Righting weight for an uncrewed boat: at least 550 kg, as low as it will go, in the starboard half of a flooded gondola. Four a year.

x runs aft from the first stud, z up from the gondola's underside, y from its centre plane. Your part lies against an insulating sheet at y 65. Five M20 studs reach y 200 at (x, z) 0, 380; 600, 350; 1,300, 240; 2,150, 200; and 3,050, 185.

Below are a wing, whose top falls from z 190 at x -70 to 98 at x 810, and a sonar from x 900 to 3,500 with its top at z 120. Above, the skin's inside at y 170 is at z 575 at x -230, 565 at 300, 430 at 1,050, 350 at 1,450, 300 at 1,850, 260 at 3,050 and 235 at 3,450.

The studs connect it to anodes on the port side. It carries nothing else.

Weight per euro decides this part. Lead would be smaller, but it needs a mould, and the space is large enough for steel. I flame-cut one slab of S235 from 100 mm plate, then galvanise and paint it, but keep the paint off a 40 mm circle round each hole on the outer face, so that the nuts sit on bare zinc. Through them and the studs, the anodes guard whatever gets scratched.

The outline follows the room. The underside is at z 200 over the wing and slopes down to z 125 over the sonar, 5 mm clear of it. The top falls from z 555 to 222, about 5 mm under the skin at the closest, at x 1,450. That gives 0.81 m² of face: 0.81 x 0.1 x 7,850 = about 632 kg after the holes.

Both faces stay flat, so the slab lies fully on its sheet and the studs do not bend it. The five holes are 22 mm, which lets a 3.7 m slab go over all five studs at once.

CAD program (CadQuery, mm):

```python
"""Starboard ballast. x is 7,350 more than in the brief and z is the same; y 0 is the middle of the slab, which is y 115 in the brief."""

import cadquery as cq

CLEAR = {3: 3.2, 6: 6.6, 8: 9, 10: 11, 12: 13.5, 14: 15.5, 16: 17.5, 20: 22}

SLAB = 100
STUDS = [(7350, 380), (7950, 350), (8650, 240), (9500, 200), (10400, 185)]
SLAB_OUTLINE = [(7120, 200), (8000, 200), (8200, 125), (10800, 125), (10800, 222), (10400, 245), (9200, 284), (8400, 410), (7650, 550), (7120, 555)]
hole = CLEAR[20]

plate = (
    cq.Workplane("XZ", origin=(0, SLAB / 2, 0))
    .polyline(SLAB_OUTLINE)
    .close()
    .pushPoints(STUDS)
    .circle(hole / 2)
    .extrude(SLAB)
)

result = plate
```
